We need a bracket that stiffens the corner between a gantry column and the plate on its top. The post's face is flat and upright. The top plate is level and overhangs that face by 200 mm. Take the corner between them as datum.

Four of these brackets share the joint, two on each side of the post. When the machine's carriage brakes, the joint sees 3.3 kN m, which comes to about 4 kN per bracket.

Tall workpieces travel past the column. Their edge can come to 190 mm from the post's face, and their top to 370 mm below the plate. The bracket must leave them clear room there. It stands 158 to 170 mm from the post's centreline, where the face is still flat. One machine a year takes 16.

A triangle suits this corner: it is deep where it meets the post and leaves the space beside passing work free. It runs 190 mm along the top plate, 10 mm short of its edge so that a weld fits round the end, and 480 mm down the post.

At 370 mm below the plate the sloping edge is only 61 mm from the post, so work at 190 mm passes with 129 mm to spare. A rectangle of the same reach would touch it.

Both tips end in a 20 mm square edge, because a sharp point would burn away in welding. The plate is 12 mm S355, which fits the 158 to 170 mm position. Laser cutting gives the outline in one step. The edges are broken by 0.3 mm, and paint follows welding.

The post is welded to the top plate before the brackets go in, and a bead of 8 mm leg there would hold a square inner corner about 4 mm off both faces. So that corner is taken off at 45 degrees, 20 mm along each edge, which clears the bead and leaves 170 mm and 460 mm to weld.

The part in build123d (millimetres):

```python
"""Short gusset. The origin is the corner between post and top plate; x runs out along the plate, y down the post and z through the thickness."""

from build123d import *

EDGE_BREAK = 0.3  # the open edges of the large plates are dressed with a hand beveller, as no barrel takes them
RIB_T = 12
GUSSET_H = 480
GUSSET_TOE = 20
GUSSET_SNIPE = 20  # off the inner corner, clear of the bead between post and top plate
SHORT_GUSSET = 190


def prism(points, thickness, face=Plane.XY, mode=Mode.ADD):
    with BuildSketch(face, mode=Mode.PRIVATE) as outline:
        Polygon(*points, align=None)
    extrude(outline.sketch, thickness, dir=face.z_dir, mode=mode)


def break_edges(plate):
    """Chamfers outline and openings on both faces of a plate that lies on z = 0."""
    levels = plate.edges().group_by(Axis.Z)
    chamfer(levels[0] + levels[-1], EDGE_BREAK)


reach = SHORT_GUSSET
height = GUSSET_H
toe = GUSSET_TOE
snipe = GUSSET_SNIPE
broken = True

with BuildPart() as plate:
    prism([(snipe, 0), (reach, 0), (reach, toe), (toe, height), (0, height), (0, snipe)], RIB_T)
    if broken:
        break_edges(plate)

result = plate.part
```
